Each of a crop sprayer's four nozzles hangs on a thin vertical tube below the arm, and this part fixes the tube's top end. It is screwed up against a flat metal pad, 28 mm along the arm and 32 mm across it, with M2.5 threads at ±8.5 mm along and ±12.5 mm across from the tube's axis. The tube is carbon, 16 mm outside, with a 0.6 mm chamfer at its top, and is bonded in. Tube, nozzle and fittings weigh about 60 g, and the tip ends some 207 mm below the pad, where it gets knocked during folding and loading. Pesticide mist and washing water are always present. Plan for 4,000 pieces a year.

A knock at the tip works on a lever of about 200 mm, so the tube needs a deep socket more than a strong flange. I mould it in glass-filled nylon, which pays at 4,000 a year, as one piece with no slides.

The flange is 24 × 32 × 3.5 mm and fits the pad. Below it a round boss runs to 41 mm from the pad, with the tube held over 37.5 mm. The bore has draft: 16.8 mm at the mouth and about 16.1 mm at the top. The tube is therefore centred at its end, and the adhesive fills the widening gap below.

The boss is 20.8 mm at its root and slims to 20 mm, which leaves a 1.6 mm wall at the mouth and over 2 mm at the top, where bending is greatest. A 1.25 mm radius joins boss and flange. A smaller one inside, 0.6 mm, matches the tube's chamfer. Four 2.9 mm holes take the screws, whose heads clear the boss.

The model, in OpenSCAD:

```openscad
// Drop socket. z = 0 is the face that lies on the metal pad; x runs along the arm, and the tube hangs toward -z.

$fn = 96;

DRAFT = 1;
CORNER_R = 1.25;  // radii at the boss's root and at the bore's closed end
RIB_R = 0.6;
DROP_SCREWS = [for (x = [-8.5, 8.5], y = [-12.5, 12.5]) [x, y]];
DROP_D = 16;
DROP_HALF = 12;
DROP_FLANGE = 3.5;
DROP_SOCKET = 41;

PAD_HALF = 16;
PAD_R = 3;
BOSS_D = 20.8;
BOSS_DRAFT = 0.6;
BORE_D = DROP_D + 0.8;  // at the open end
BORE_DRAFT = 0.55;
SCREW_D = 2.9;
eps = 0.01;

function arc(c, r, a0, a1, n = 24) =
    [for (i = [0:n]) let (a = a0 + (a1 - a0) * i / n) c + r * [cos(a), sin(a)]];

// The flange narrows toward -z.
module flange() {
    hull()
        for (x = [-1, 1], y = [-1, 1])
            translate([x * (DROP_HALF - PAD_R), y * (PAD_HALF - PAD_R), -DROP_FLANGE])
                cylinder(h = DROP_FLANGE, r1 = PAD_R - DROP_FLANGE * tan(DRAFT), r2 = PAD_R);
}

// A round boss that narrows as it goes down, with a fillet at its root.
module boss() {
    end = BOSS_D / 2 - (DROP_SOCKET - DROP_FLANGE) * tan(BOSS_DRAFT);
    c = [BOSS_D / 2 - CORNER_R * tan(BOSS_DRAFT) + CORNER_R / cos(BOSS_DRAFT),
         -DROP_FLANGE - CORNER_R];
    rotate_extrude()
        polygon(concat(
            [[0, -DROP_FLANGE + eps], [c[0], -DROP_FLANGE + eps]],
            arc(c, CORNER_R, 90, 180 - BOSS_DRAFT),
            [[end, -DROP_SOCKET], [0, -DROP_SOCKET]]
        ));
}

// The bore narrows as it goes up, with a fillet at its closed end.
module bore() {
    end = BORE_D / 2 - (DROP_SOCKET - DROP_FLANGE) * tan(BORE_DRAFT);
    c = [end + RIB_R * tan(BORE_DRAFT) - RIB_R / cos(BORE_DRAFT),
         -DROP_FLANGE - RIB_R];
    rotate_extrude()
        polygon(concat(
            [[0, -DROP_SOCKET - eps], [BORE_D / 2, -DROP_SOCKET - eps], [BORE_D / 2, -DROP_SOCKET]],
            arc(c, RIB_R, BORE_DRAFT, 90),
            [[0, -DROP_FLANGE]]
        ));
}

difference() {
    union() {
        flange();
        boss();
    }
    bore();
    for (p = DROP_SCREWS)
        translate([p[0], p[1], -DROP_FLANGE - eps])
            cylinder(h = DROP_FLANGE + 2 * eps, d = SCREW_D);
}
```
